The belt pulley of a reversing spindle is held endwise by this part.

- Shaft: M22 x 1.5 thread, ending 50 mm from the pulley's inner face.
- Pulley hubs: 25 mm bore, 35 to 41 mm long. A key carries the torque.
- The part must stay within the shaft's end, where the drawbar's nut works.
- It is tightened to 40 N m with a common workshop spanner, in the space behind the pulley.
- It must not work loose when a 6,000 rpm spindle brakes and reverses, and must come off again without damage to the shaft's thread.
- Belt dust, some oil. 1,500 pieces a year.

The longest hub leaves 9 mm of shaft, so the nut is 9 mm thick, six turns of thread, and then ends flush with the shaft. At 36 mm outside it has room for four slots, 5 mm wide and 3 mm deep, which a hook spanner reaches from behind the pulley.

Tightening to 40 N m gives about 40 / (0.2 x 0.022) = 9,100 N. The clamping face, bevelled 2 mm at its rim, meets a square-edged hub at about 31 N/mm².

Friction alone is a poor lock against reversing. A radial M4 hole between two slots takes a set screw, whose brass tip presses on the shaft's thread without marking it.

The nut is turned from C45 bar. Clamping face and thread are cut in one chucking, so the face pulls square, and the nut is then blackened.

CAD program (OpenSCAD, mm):

```openscad
// Pulley nut.

$fn = 96;

BIG_EDGE = 1;
TAIL_THREAD = 22;
NUT_OD = 36;
NUT_B = 9;
NUT_BEVEL = 2;
NUT_SLOTS = 4;
NUT_SLOT_W = 5;
NUT_SLOT_DEEP = 3;
NUT_SLOT_R = 1.25;
GRUB_D = 4;
GRUB_TURN = 45;
eps = 0.01;


// Revolves (diameter, z) corners about Z.
module turned(outline) {
    rotate_extrude()
        polygon([for (p = outline) [p[0] / 2, p[1]]]);
}

module rounded_rectangle(size, r) {
    offset(r = r)
        offset(delta = -r)
            square(size, center = true);
}

difference() {
    turned([
        [TAIL_THREAD, 0],
        [NUT_OD - 2 * NUT_BEVEL, 0],
        [NUT_OD, NUT_BEVEL],
        [NUT_OD, NUT_B - BIG_EDGE],
        [NUT_OD - 2 * BIG_EDGE, NUT_B],
        [TAIL_THREAD, NUT_B]
    ]);

    // for a hook spanner
    for (i = [0 : NUT_SLOTS - 1])
        rotate([0, 0, i * 360 / NUT_SLOTS])
            translate([NUT_OD / 2, 0, -eps])
                linear_extrude(NUT_B + 2 * eps)
                    rounded_rectangle([2 * NUT_SLOT_DEEP, NUT_SLOT_W], NUT_SLOT_R);

    // grub screw hole, on one side only
    rotate([0, 0, GRUB_TURN])
        translate([TAIL_THREAD / 2, 0, NUT_B / 2])
            rotate([0, 90, 0])
                cylinder(d = GRUB_D, h = TAIL_THREAD, center = true);
}
```
